A hollow arm, 70 wide from front to back, stands on a column and holds five liquid nozzles and their tubes over a steaming wok; this part is its front side, in full view and wiped daily. Measured from a line on the column's top, 1.5 outboard of its inner edge, x toward the wok and z up, the arm stands on the column from x -75.5 to 0. A top sheet runs through (-75.5, 84.5), (-53.5, 84.5) and (175.2, 145.7), and a removable bottom sheet through (188.4, 96.5), (0, 46) and (0, 0). The bottom sheet's screws go into four tabs, two of them welded to the inner face of this side. The tip and the outboard end are open and must be closed, half by this side and half by the back one. Expect under 1 kg of nozzles and tubes and a 50 N push at the tip; 300 a year.

I make the side and its half of both ends from one piece of 1.5 mm 304, laser-cut and folded. The face follows the given outline. At the tip and at the outboard end it turns back in a 35 deep flange, which meets the back side's flange in the middle of the arm. One straight weld then closes each end, away from the corners.

The two bends have an inside radius of 13, so a cloth and a hand meet a round corner. The top and bottom edges stay plain, because the sheets there lie against them.

Strength doesn't set the gauge. Half of 50 N at the tip, 226 from the middle of the foot, is 5.7 N m. On a foot of 1.5 x 75.5 that gives 5,700 / 1,425 = 4 MPa. The sheet is 1.5 so that it welds to the column's 1.5 mm top without burning through.

The part in CadQuery (millimetres):

```python
"""Arm front. x and z are the machine's: the brief's datum lies at x -301.5, z 1240. y runs backward from the middle of the arm."""

import math
import cadquery as cq

SHEET = 1.5
TOP_Z = 1240
BAY_X, BAY_HALF = -48, 252

WALL_IN = BAY_HALF + SHEET  # from the middle of the bay to the inside of a column
ARM_X, ARM_Y = (-377, BAY_X - WALL_IN), (370, 440)
ARM_RISE, ARM_REACH, ARM_THICK, ARM_ROUND, ARM_ROOT_Z = 15, 195, 51, 13, 1286
RISE = math.radians(ARM_RISE)
ARM = cq.Plane(
    origin=(ARM_X[1], 0, ARM_ROOT_Z),
    xDir=(math.cos(RISE), 0, math.sin(RISE)),
    normal=(0, -1, 0),
)  # x along its underside


def arm_point(along, up):
    point = ARM.toWorldCoords((along, up, 0))
    return (point.x, point.z)


ARM_TIP = (arm_point(ARM_REACH, 0), arm_point(ARM_REACH, ARM_THICK))
ARM_KINK = (ARM_X[0] + 22, ARM_TIP[1][1] - (ARM_TIP[1][0] - ARM_X[0] - 22) * math.tan(RISE))
ARM_HALF = (ARM_Y[1] - ARM_Y[0]) / 2


def arm_block(inset, r):
    """The arm's front half as a block, with its front and both ends moved in by inset and rounded into each other."""
    back = ARM_X[0] + inset
    outline = [
        (back, TOP_Z),
        (ARM_X[1], TOP_Z),
        arm_point(0, 0),
        arm_point(ARM_REACH - inset, 0),
        arm_point(ARM_REACH - inset, ARM_THICK),
        ARM_KINK,
        (back, ARM_KINK[1]),
    ]
    return (
        cq.Workplane("XZ")
        .polyline(outline)
        .close()
        .extrude(ARM_HALF - inset)
        .faces("<Y")
        .edges("<X or >X")
        .fillet(r)
    )


result = arm_block(0, ARM_ROUND + SHEET).cut(arm_block(SHEET, ARM_ROUND))
```
